A robot hand tilts sideways about one axis and bends about another, square to it. This part joins the two at the wrist. Take the point where the axes cross as zero.

On the sideways axis, the hand's 4 mm axle runs in two ball bearings, 4 × 13 × 5 mm, with outer faces at ±6 mm. A ring-shaped angle sensor, 16 mm outside, is stuck to one of this part's end faces, at 6 mm.

On the bend axis, all to one side, the forearm's head holds two bearings: 8 × 16 × 5 mm from 11 to 16 mm, and 6 × 13 × 5 mm from 22 to 27 mm. A second sensor, 3.4 mm thick, follows at 27 mm with a rotor of 3 mm bore. The part must be drawn up against the bearings from that end.

The wrist's motors can push 470 N across the crossing point when stalled. Travel is 20 degrees sideways and 45 in bend, each way. It is visible, and the room is dry. Ten a year.

The stem sets the strength. A push of 470 N acts 13.5 mm from the middle of the first bearing, where the stem is 8 mm thick: 470 × 13.5/50.3 = 126 MPa. Stainless 303 carries that, turns well and needs no paint where it shows.

The stem steps down so that each bearing has its own shoulder: a 9.6 mm collar for the large one and a 7.5 mm waist for the small one. It ends in an M3 thread. The 6 mm seat stops 0.2 mm short of the bearing's face, so a nut clamps the ring, through the sensor's rotor, and not the stem.

The head is 12 mm thick, with a round of 8 mm radius that gives the 16 mm sensor a full face. It is bored from both sides to 12.99 mm, 5 mm deep, for the hand's bearings. A 2 mm shoulder of 11 mm bore stays between them. Round the bearings 1.5 mm of steel is left.

The part in CadQuery (millimetres):

```python
"""Wrist cross. The pivot's bore runs along y, the stem down z."""

import cadquery as cq

LEAD_IN = 0.3
TIGHT = 0.02
PIVOT_BEARING, STEM_BEARING = (4, 13, 5), (6, 13, 5)
NECK_BEARING = (8, 16, 5)
WRIST_SHOULDER = 11
CROSS_HALF = 6
CROSS_FOOT = 9.5
STEM_END = -35.3
STEM_COLLAR, STEM_WAIST = 9.6, 7.5  # the shoulders for the neck bearing and the stem bearing
STRUT_V = -19
STRUT_HEAD_HALF = 8
PIVOT_SEAT = PIVOT_BEARING[1] - TIGHT / 2


def shaft(start, *steps, ease=LEAD_IN):
    """Stepped shaft about Z, chamfered at its start; each step is (diameter, z where it ends)."""
    first = steps[0][0] / 2
    profile = cq.Workplane("XZ").moveTo(0, start).lineTo(first - ease, start).lineTo(first, start + ease)
    for d, z in steps:
        profile = profile.hLineTo(d / 2).vLineTo(z) if d / 2 != first else profile.vLineTo(z)
    return profile.hLineTo(0).close().revolve(360, (0, 0, 0), (0, 1, 0))


low, high = STRUT_V - STRUT_HEAD_HALF, STRUT_V + STRUT_HEAD_HALF

cross = (
    cq.Workplane("XZ")
    .moveTo(-8, -CROSS_FOOT)
    .lineTo(8, -CROSS_FOOT)
    .lineTo(8, 0)
    .threePointArc((0, 8), (-8, 0))
    .close()
    .extrude(CROSS_HALF, both=True)
)

stem = shaft(
    STEM_END,
    (3, low + 0.2),
    (STEM_BEARING[0], low + STEM_BEARING[2]),
    (STEM_WAIST, high - NECK_BEARING[2]),
    (NECK_BEARING[0], high),
    (STEM_COLLAR, -CROSS_FOOT + 1),
)

# A bearing seat from each end, with a shoulder between them
seat = PIVOT_SEAT / 2
shoulder = CROSS_HALF - PIVOT_BEARING[2]
bore = (
    cq.Workplane("XY")
    .polyline([
        (0, -CROSS_HALF),
        (seat + LEAD_IN, -CROSS_HALF),
        (seat, -CROSS_HALF + LEAD_IN),
        (seat, -shoulder),
        (WRIST_SHOULDER / 2, -shoulder),
        (WRIST_SHOULDER / 2, shoulder),
        (seat, shoulder),
        (seat, CROSS_HALF - LEAD_IN),
        (seat + LEAD_IN, CROSS_HALF),
        (0, CROSS_HALF),
    ])
    .close()
    .revolve(360, (0, 0, 0), (0, 1, 0))
)

result = cross.union(stem).cut(bore)
```
